A toy climbs walls by sucking air from under its flat belly. This part closes the gap between belly and wall. Datum: the wall is z = 0 and the belly's centre is x = y = 0.

- Belly underside: z = 1.7, flat, 45 mm wide in x and 94 mm long in y.
- Keep clear: a round air inlet of 15.6 mm at the centre, and two bumps of 3 mm at (11, -33) and (-11, 33).
- Tyres turn beside the belly; their inner faces are at x = ±23.2.
- Suction: 1,200 Pa. The sealed area must be at least 40 cm².
- The belly sinks 0.2 mm under suction and rocks a little. The part must follow, and bear less than 0.2 N on the wall.
- It slides on paint and glass.
- 200,000 a year.

The seal has to be airtight yet almost without stiffness, so I use coated fabric 0.25 mm thick, drawn hot over a form and trimmed.

A flat flange goes against the belly. Its window is 26.6 x 82 mm, which leaves the inlet free and passes the bumps, whose outer edges reach x = 12.5, by 0.8 mm. From the flange a lip slopes down at only 18 degrees. It needs about 4.5 mm to drop 1.45 mm, and this long, flat slope bends easily when the belly sinks or rocks.

The lip ends in a 1 mm brim that lies flat on the wall, where suction holds it down. The brim's edge is at x = 22.8, 0.4 mm inside the tyres. The area within the lip is about 43.5 x 99 mm, or 42 cm² after the round corners, which gives 5 N. The bend under the flange has a 1 mm radius.

As drawn, the part misses the limit of 0.2 N on the wall. At 1,200 Pa the outside air presses on the lip's 11.5 cm² with 1.4 N, of which the wall bears nearly half. The brim adds almost 0.2 N, as the pressure falls off across its 2.7 cm². That makes about 0.8 N, four times the limit, before the cloth's own stiffness. I find no cure within the brief:

- A steeper lip catches less air but bends less easily. Each millimetre of width in lip and brim puts about 0.16 N on the wall, so 0.2 N leaves 1.2 mm for both. A lip that drops 1.45 mm in that width stands at 50 degrees and is 1.9 mm long down its slope, instead of 4.7 mm. That makes it at least 15 times as stiff. This lip gives at about 0.6 N/mm, so the steep one would bear 1.8 N or more when the belly sinks 0.2 mm.
- Thinner cloth bends easily, but can't hold so steep a lip against the air's sideways push, which wedges it onto the wall with some 0.5 N.
- A strip of soft foam 2 mm wide isn't pressed down by suction, but it pushes back with 1 kPa or more when the belly squeezes it. Over its 5.4 cm² that is at least 0.5 N.
- A skirt that stops short of the wall bears nothing, but isn't airtight: a gap of 0.2 mm all round lets in about 1.5 litres of air a second.

So the part must not be made yet, and I put the choice to the lead engineer. One way is to keep this lip and ask the buyer, who alone can allow more than 0.2 N, for 1 N. First the tyres' grip and the drive must be worked out with this drag and with about 4 N on the tyres instead of 5 N. The other way is to keep the limit and let the skirt stop short of the wall, if the fan can hold 1,200 Pa against the leak. Until then the limit stands and the part fails it. The model below still has this lip.

The model, in build123d:

```python
"""Skirt."""

import math
from build123d import *

def tan(angle):
    return math.tan(math.radians(angle))


def oblong(x0, x1, y0, y1):
    return [(x0, y0), (x1, y0), (x1, y1), (x0, y1)]


BELLY_Z = 1.7
SKIRT_T, SKIRT_FLANGE, SKIRT_ANGLE, SKIRT_BEND, SKIRT_BRIM, SKIRT_X, SKIRT_Y, SKIRT_CORNER = 0.25, 4, 18, 1, 1, 17.3, 45, 3


def pad(outlines, z0, z1, draft=0, radius=0, mode=Mode.ADD, on=Plane.XY, inset=0):
    """Outlines drawn at z0 and extruded to z1, narrowing by the draft."""
    with BuildSketch(on.offset(z0)) as sketch:
        for outline in outlines:
            clockwise = sum((b[0] - a[0]) * (b[1] + a[1]) for a, b in zip(outline, outline[1:] + outline[:1])) > 0
            Polygon(*outline[::-1 if clockwise else 1], align=None)
        if radius:
            fillet(sketch.vertices(), radius)
        if inset:
            offset(amount=-inset, kind=Kind.INTERSECTION)
    extrude(sketch.sketch, amount=abs(z1 - z0), dir=on.z_dir * (z1 - z0), taper=draft, mode=mode)


SKIRT_WINDOW = oblong(SKIRT_FLANGE - SKIRT_X, SKIRT_X - SKIRT_FLANGE, SKIRT_FLANGE - SKIRT_Y, SKIRT_Y - SKIRT_FLANGE)


def skirt_form(cloth):
    """The hot form that splays the skirt's lip and brim, with so much cloth on it."""
    outline, reach = oblong(-SKIRT_X, SKIRT_X, -SKIRT_Y, SKIRT_Y), (BELLY_Z - SKIRT_T) / tan(SKIRT_ANGLE) + SKIRT_BRIM
    with BuildPart() as form:
        pad([outline], BELLY_Z - SKIRT_T + cloth, cloth, SKIRT_ANGLE - 90, SKIRT_CORNER, inset=-cloth * tan(SKIRT_ANGLE / 2))
        fillet(form.edges().group_by(Axis.Z)[-1], SKIRT_BEND + cloth)
        pad([outline], cloth, -SKIRT_FLANGE, radius=SKIRT_CORNER, inset=-reach)
    return form.part


with BuildPart() as skirt:
    add(skirt_form(SKIRT_T))
    add(skirt_form(0), mode=Mode.SUBTRACT)
    pad([SKIRT_WINDOW], 0, BELLY_Z, radius=SKIRT_CORNER, mode=Mode.SUBTRACT)

result = skirt.part
```
